Please design the case that carries a laboratory rocker's pivot and encloses its drive. x runs forward from the rocking axis, y from the centre plane, heights from the bench.

- Bearing blocks: on the roof at height 102, M5 at x ±32, y ±124.
- Platform: underside 24 mm above the axis, which is 124 high; reaches x ±141, tilts 20°, must clear the case by 3 mm.
- Speed knob: 19 mm wide, 16 mm tall, 10 mm bush, with a 2.8 mm locating peg 10.5 mm from its centre towards −y; in front, 25 mm from the platform.
- Connecting rod: 50 mm circle open at (−34, 65).
- Drive bracket, bringing 280 N either way: M4 at roof (−36, 4), (−12, 4); rear wall, inner face x −113.5, at y 4, heights 76.5 and 87.5.
- Floor plate: top at 7.2, M4 at x −82, 6, 94, y ±143.5.
- Rear: 12 mm fuse holder, 12.7 mm cord bush, hand access at y 90. The floor plate is cut away there too, 80 mm wide and forward to x −29; one cover closes both, with an M4 in the rear wall at height 89. The rating label hides the drive bracket's studs.
- Crank: axis at x −44, height 46; a 6 mm rod pushed through the rear wall at y 40 locks it.
- Circuit board: under the roof, on blind M3 standoffs at x 37 and 99, y −77 and 67.
- Cable clip: M4 in the case's bottom edge at (148, −12).

Buffer drips on it; it is earthed. 1,000 a year.

The tilting platform sets the shape. A roof ending at x ±115 leaves 5.5 mm at full tilt; ending at ±125 it would leave only 2 mm. From there the front panel falls at 35° into a nose of 31 mm radius, and the knob, 57.5 mm down the slope, stays 26 mm from the platform.

I choose 1.5 mm DC01 steel, laser cut and bent. At 1,000 a year this avoids a large mould, and steel gives the earth path. Sides and rear wall fold down from the roof, with 0.2 mm gaps at the corners for welding. Powder coat follows, masked at the earth points.

The sides turn in 17 mm at the bottom to take the floor plate's nuts. The rod's hole is 52 mm. The rear opening is 80 mm wide and reaches a height of 81 mm, so a hand gets to the crank. The fuse holder's hole has one flat and the cord bush's two, so neither can turn.

The model, in FreeCAD:

```python
"""Housing. One blank: the sides and rear wall fold down, the panel runs into a rolled nose, and the seams are welded."""

import FreeCAD as App
import Part
from FreeCAD import Vector
from math import cos, radians, sin, tan

X = Vector(1, 0, 0)
Y = Vector(0, 1, 0)
Z = Vector(0, 0, 1)
TO_XZ = App.Rotation(X, 90)  # x stays, y turns up, z turns to -y
TO_YZ = App.Rotation(Vector(1, 1, 1), 120)  # x turns to y, y turns up, z turns to x
M3_CLEAR = 3.2
M4_CLEAR = 4.5
M4_LOOSE = 5
CLINCH = {4: (5.4, 7.9), 5: (6.4, 8.7)}  # hole and body of a self-clinching nut
STUD_D = 4  # a self-clinching stud and its hole
SHEET = 1.5
THIN = 1.2
SEAM, RELIEF = 0.2, 1.5  # weld gaps and bend reliefs at the corners
FOOT_H = 6
FLOOR = FOOT_H + THIN
TOP, REAR, BROW, HALF_W = 102, -115, 115, 152.5
SLOPE, NOSE_R, CHIN = 35, 31, 138
FLANGE_W = 17
BOTTOM_END = 128
BOTTOM_SCREWS = [(x, y) for x in (-82, 6, 94) for y in (-143.5, 143.5)]
ROD_HOLE, ROD_HOLE_D = (-34, 65), 52
CLIP_X, CLIP_Y = 148, -12
COVER_Y = 90
COVER_SCREW_Z = 89
OPENING_W = 80
OPENING_TOP = 81
INLET_Y, FUSE_Z, EARTH_Z, CORD_Z = -131, 79, (44, 60), 23.5
FUSE_HOLE = 12.2
BUSH_HOLE = 12.7
FUSE_FLAT, BUSH_FLATS = 5.2, 11.4  # a D hole and a double-D hole keep them from turning
LOCK_Y, LOCK_HOLE = 40, 6.5
LABEL_Z = 82
KNOB_DROP = 57.5
POT_HOLE = 10.2
POT_PEG = -10.5
BOARD_AT = (68, -5)
STANDOFF_D = 4.2
BOARD_HOLES = [(x, y) for x in (-72, 72) for y in (-31, 31)]
BLOCK_Y = 124
BLOCK_BOLTS = 64
CRANK_Z = 46
HEAD_SCREWS = [(-36, 4), (-12, 4)]
EAR_STUDS = [(4, LABEL_Z - 5.5), (4, LABEL_Z + 5.5)]  # flush in the rear wall, under the label


def slanted(angle):
    """The direction that rises by this angle from +x."""
    return Vector(cos(radians(angle)), 0, sin(radians(angle)))


DIAL = Vector(BROW, 0, TOP) + slanted(-SLOPE) * KNOB_DROP


def skin(points, radii, inset=0):
    """Straights and bends through the corner points, moved to their right by inset."""
    corners = [Vector(x, y, 0) for x, y in points]
    ways = [(b - a).normalize() for a, b in zip(corners, corners[1:])]
    here = corners[0] + ways[0].cross(Z) * inset
    edges = []
    for corner, before, after, radius in zip(corners[1:], ways, ways[1:], radii):
        run = radius * tan(before.getAngle(after) / 2)
        start, end = corner - before * run + before.cross(Z) * inset, corner + after * run + after.cross(Z) * inset
        centre = corner - before * run + before.cross(Z) * radius
        middle = centre + (corner - centre).normalize() * (radius - inset)
        edges.append(Part.LineSegment(here, start).toShape())
        edges.append(Part.Arc(start, middle, end).toShape())
        here = end
    edges.append(Part.LineSegment(here, corners[-1] + ways[-1].cross(Z) * inset).toShape())
    return edges


def filled(edges):
    """The face inside a closed loop of edges."""
    return Part.Face(Part.Wire(Part.sortEdges(edges)[0]))


def bent(points, thickness, radii=None):
    """The section of bent sheet, from its outer line run through clockwise."""
    outer, inner = (skin(points, radii or [2 * thickness] * len(points), inset) for inset in (0, thickness))
    ends = [
        Part.LineSegment(outer[0].Vertexes[0].Point, inner[0].Vertexes[0].Point).toShape(),
        Part.LineSegment(outer[-1].Vertexes[-1].Point, inner[-1].Vertexes[-1].Point).toShape(),
    ]
    return filled(outer + inner + ends)


def upright(section, rotation, start, end):
    """The section extruded along z from start to end, then turned."""
    solid = section.translated(Z * start).extrude(Z * (end - start))
    return solid.transformed(App.Placement(Vector(), rotation).toMatrix())


def flatted(d, flat, both=False):
    """A round with a flat on its +x side, or on both sides."""
    width = 2 * flat if both else d
    return Part.makeCylinder(d / 2, SHEET).common(Part.makeBox(width, 2 * d, SHEET, Vector(flat - width, -d, 0)))


bend, start = 2 * SHEET, REAR + SHEET + RELIEF
apex = BROW + (TOP - FLOOR) / tan(radians(SLOPE))
wrap, radii = [(REAR, FLOOR), (REAR, TOP), (BROW, TOP), (apex, FLOOR), (CHIN, FLOOR)], [bend, bend, NOSE_R]

base_line = Part.LineSegment(Vector(CHIN, FLOOR, 0), Vector(REAR, FLOOR, 0)).toShape()
side = upright(filled(skin(wrap, radii) + [base_line]), TO_XZ, -HALF_W, SHEET - HALF_W)
side = side.cut([
    Part.makeBox(4 * BROW, 2 * HALF_W, 2 * bend, Vector(-2 * BROW, 0, TOP - bend)),
    Part.makeBox(4 * BROW, 2 * HALF_W, bend, Vector(BOTTOM_END - 4 * BROW, 0, FLOOR)),
    Part.makeBox(RELIEF, 2 * HALF_W, bend + SHEET, Vector(BOTTOM_END, 0, FLOOR)),
])
top_fold = bent([(0, TOP), (HALF_W, TOP), (HALF_W, TOP - 2 * bend)], SHEET)
bottom_fold = bent([(HALF_W, FLOOR + 2 * bend), (HALF_W, FLOOR), (HALF_W - FLANGE_W, FLOOR)], SHEET)
side = side.fuse([
    upright(top_fold, TO_YZ, start, BROW - SHEET),
    upright(bottom_fold, TO_YZ, start, BOTTOM_END),
]).removeSplitter()

half = HALF_W - SHEET - SEAM
housing = upright(bent(wrap, SHEET, radii), TO_XZ, -half, half)
for y in (-HALF_W, HALF_W):
    housing = housing.cut(
        Part.makeBox(2 * BROW, 2 * bend, 2 * (bend + SHEET), Vector(-BROW, y - bend, TOP - bend - SHEET)))
    corner = Part.makeBox(2 * bend, 2 * bend, 2 * bend, Vector(-bend, -bend, -bend))
    housing = housing.cut(
        corner.transformed(App.Placement(Vector(BROW, y, TOP), App.Rotation(Y, SLOPE)).toMatrix()))
housing = housing.fuse([side, side.mirror(Vector(), Y)]).removeSplitter()

# rear wall
opening = Part.makeBox(SHEET, OPENING_W, OPENING_TOP, Vector(REAR, COVER_Y - OPENING_W / 2, 0))
holes = [opening.makeFillet(2, [e for e in opening.Edges if e.Length < 2 * SHEET])]
for y, z, d in [(COVER_Y, COVER_SCREW_Z, CLINCH[4][0]), (LOCK_Y, CRANK_Z, LOCK_HOLE),
                *[(INLET_Y, z, M4_CLEAR) for z in EARTH_Z], *[(y, z, STUD_D) for y, z in EAR_STUDS]]:
    holes.append(Part.makeCylinder(d / 2, SHEET, Vector(REAR, y, z), X))
fuse_at = App.Placement(Vector(REAR, INLET_Y, FUSE_Z), TO_YZ * App.Rotation(Z, 90))
holes.append(flatted(FUSE_HOLE, FUSE_FLAT).transformed(fuse_at.toMatrix()))
cord_at = App.Placement(Vector(REAR, INLET_Y, CORD_Z), TO_YZ)
holes.append(flatted(BUSH_HOLE, BUSH_FLATS / 2, both=True).transformed(cord_at.toMatrix()))

# top
for x, y, d in [(*ROD_HOLE, ROD_HOLE_D),
                *[(x, y, CLINCH[5][0]) for x in (-BLOCK_BOLTS / 2, BLOCK_BOLTS / 2) for y in (-BLOCK_Y, BLOCK_Y)],
                *[(x, y, M4_LOOSE) for x, y in HEAD_SCREWS],
                *[(BOARD_AT[0] + y, BOARD_AT[1] + x, STANDOFF_D) for x, y in BOARD_HOLES]]:
    holes.append(Part.makeCylinder(d / 2, SHEET, Vector(x, y, TOP - SHEET)))

# dial
inward = slanted(90 - SLOPE) * -1
holes.append(Part.makeCylinder(POT_HOLE / 2, SHEET, DIAL, inward))
holes.append(Part.makeCylinder(M3_CLEAR / 2, SHEET, DIAL + Y * POT_PEG, inward))

# bottom
for x, y, d in [*[(x, y, CLINCH[4][0]) for x, y in BOTTOM_SCREWS], (CLIP_X, CLIP_Y, M4_CLEAR)]:
    holes.append(Part.makeCylinder(d / 2, SHEET, Vector(x, y, FLOOR)))

result = housing.cut(holes).removeSplitter()
Part.show(result)
```
